On the left side of a floor robot's tank, a camera has to watch the floor beside the machine. Its cable, with a USB-C plug, comes out of a 16 mm hole; take that as datum, with x rearward and z up. M4 inserts in the tank are at (102, 93), (-38, 66) and (-133, -139), and their pitch may vary by 0.5 %. The camera is 90 x 25 x 25 mm with an 84 x 22 mm window, lies lengthwise, and should look down and about 30° outward from near (-25, 14). A plate behind it needs two fixing points. The robot's squeegee reaches 139 mm farther out than the tank's side, and nothing here may reach beyond it. The pod is in plain view and gets knocked. Quantity: 120 a year.

The shape follows from three scattered screws and one tilted camera. The outline wraps three round lobes, two of 24 mm radius at the end screws and one of 48 mm near the camera. The half below the camera stands only 20 mm off the tank. Over the camera the shell rises to 54 mm, and a sloping underside there gives the window its 30° outward view. That stays far inside the squeegee's reach.

Such a shell would need a costly mould for 120 pieces, so it is sintered in PA12, with 3 mm walls, and painted. The rim is rounded by 8 mm against knocks. That rounding doesn't reach the ridge over the window, which stands out farthest, the edges of the facet ahead of it or the side edges of the sloping underside. Left sharp, they would take the knocks on a bare corner, so they are rounded by 3 mm. That is the wall's own thickness, and so leaves the wall its 3 mm. Behind the facet, which stands far enough forward to cover the lower half's rim, the wall is 5.3 mm.

Each screw passes a slot with 1.5 mm of play, pointing at the camera, which absorbs the scatter of the inserts. The heads sink into wells and bear on 4 mm of nylon. Two 8 mm bosses beside the window take the plate's screws.

The model, in CadQuery:

```python
"""Left pod. Holds a camera that looks down the robot's side.

Here x runs rearward, y up (the brief's z) and z out from the tank's side. The cable's hole, the brief's datum, is at x -247, y 918.
"""

import math
import cadquery as cq

SIDES = (-1, 1)  # left, right
UP = (0, 0, 1)
AFT = (1, 0, 0)
INSERT_SLOT = 1.5
COVER_WALL, COVER_SEAT = 3, 4  # printed covers: wall, and thickness under a screw's head
CAMERA, CAMERA_EYE = (90, 25, 25), (84, 22)
CAMERA_BOSS_AT = (50, -13)
CAMERA_BOSS_D = 8
POD_LOBES = [((-145, 1011), 24), ((-310, 953), 48), ((-379, 783), 24)]  # outline: centres and radii
POD_THIN, POD_THICK, POD_EDGE, POD_NOSE, POD_TILT = 20, 55, 8, (-271, 942), -5
POD_SCREW_AT = [(-145, 1011), (-285, 984), (-380, 779)]


def sin(angle):
    return math.sin(math.radians(angle))


def cos(angle):
    return math.cos(math.radians(angle))


def place(origin, out=UP, across=AFT):
    """A plane whose z points out, and whose x points across."""
    return cq.Plane(cq.Vector(origin), cq.Vector(across), cq.Vector(out))


def belt(circles):
    """The outline round circles (centre, radius), given anticlockwise."""
    corners = []
    for (a, ra), (b, rb) in zip(circles, circles[1:] + circles[:1]):
        normal = math.degrees(math.atan2(b[1] - a[1], b[0] - a[0]) - math.acos((ra - rb) / math.dist(a, b)))
        corners.append(((a[0] + ra * cos(normal), a[1] + ra * sin(normal)), (b[0] + rb * cos(normal), b[1] + rb * sin(normal))))
    outline = cq.Workplane("XY").moveTo(*corners[0][0])
    for (start, end), following in zip(corners, corners[1:] + corners[:1]):
        outline = outline.lineTo(*end).tangentArcPoint(following[0], relative=False)
    return outline.close()


def slot(seat, diameter, z0, z1):
    """A peg, drawn out along the x of its place by the play that an insert needs."""
    return cq.Workplane(seat).workplane(offset=z0).slot2D(INSERT_SLOT + diameter, diameter).extrude(z1 - z0)


POD_NOSE_AT = cq.Location((POD_NOSE[0], POD_NOSE[1], 0), (0, 0, 1), POD_TILT)
POD_CHIN = 20  # how far the pod's underside falls from its nose
POD_EYE = POD_NOSE_AT * cq.Location(place((0, -POD_CHIN / 2, (POD_THIN + POD_THICK) / 2), (0, POD_THIN - POD_THICK, POD_CHIN)))
CAMERA_BOSSES = [(s * CAMERA_BOSS_AT[0], CAMERA_BOSS_AT[1]) for s in SIDES]


def camera_window(eye):
    return (
        cq.Workplane(cq.Plane(eye))
        .workplane(offset=1)
        .slot2D(CAMERA_EYE[0] + 0.6, CAMERA_EYE[1] + 0.6)
        .extrude(-COVER_WALL - 2)
    )


def camera_bosses(eye, spots=CAMERA_BOSSES):
    """For the screws of a camera's plate"""
    top = -COVER_WALL - CAMERA[2]
    base = cq.Workplane(cq.Plane(eye)).workplane(offset=top)
    bosses = base.pushPoints(spots).circle(CAMERA_BOSS_D / 2).extrude(1 - COVER_WALL - top)
    holes = cq.Workplane(base.plane).pushPoints(spots).circle(2.3 / 2).extrude(10)
    return bosses.cut(holes)


def facet(a, b, c, inset):
    """The plane through three corners, anticlockwise from outside, moved in by inset."""
    a, b, c = cq.Vector(a), cq.Vector(b), cq.Vector(c)
    normal = (b - a).cross(c - a).normalized()
    return cq.Plane(a - normal * inset, b - a, normal)


def beyond(plane):
    """All that lies outside a facet."""
    return cq.Workplane(plane).rect(1000, 1000).extrude(500)


def pod_body(inset):
    proud, ahead = (0, 0) if inset else (0.03, 3)  # outside, the wedge stands a hair proud of the thin half and covers its rim, so that the two join cleanly
    lobes, wedge_lobes = [belt([(centre, radius - inset + by) for centre, radius in POD_LOBES]) for by in (0, proud)]

    def at(*local):
        return (POD_NOSE_AT * cq.Location(local)).toTuple()[0]

    slope = facet(at(-60, 0, POD_THICK), at(60, 0, POD_THICK), at(115, 92, POD_THIN + 5), inset)  # outer slope
    underside = facet(at(60, 0, POD_THICK), at(-60, 0, POD_THICK), at(0, -POD_CHIN, POD_THIN), inset)
    leading = facet(at(-62 - ahead, 0, POD_THICK), at(-60 - ahead, 52, POD_THIN + 14), at(-90 - ahead, -8, POD_THIN), inset)  # leading facet
    wedge = (
        wedge_lobes.extrude(3 * POD_THICK)
        .cut(beyond(slope))
        .faces(">Z").edges().fillet(POD_EDGE - inset)
        .cut(beyond(underside))
        .cut(beyond(leading))
    )
    if not inset:  # the ridge and the other edges of both cuts, rounded about the room's sharp edges, so that the wall keeps at least its thickness
        cuts = cq.selectors.ParallelDirSelector(underside.zDir) + cq.selectors.ParallelDirSelector(leading.zDir)
        wedge = wedge.faces(cuts).edges().filter(lambda edge: edge.Center().z > 1).fillet(COVER_WALL)
    return lobes.extrude(POD_THIN - inset).faces(">Z").edges().fillet(POD_EDGE - inset).union(wedge)


room = pod_body(COVER_WALL).cut(cq.Workplane("XY").pushPoints(POD_SCREW_AT).circle(14 / 2).extrude(70))
pod = pod_body(0).cut(room).cut(camera_window(POD_EYE)).union(camera_bosses(POD_EYE))
for spot in POD_SCREW_AT:
    seat = place(spot, UP, cq.Vector(spot) - cq.Vector(POD_NOSE))
    pod = pod.cut(slot(seat, 4.5, 0, COVER_SEAT)).cut(slot(seat, 8.2, COVER_SEAT, 70))

result = pod
```
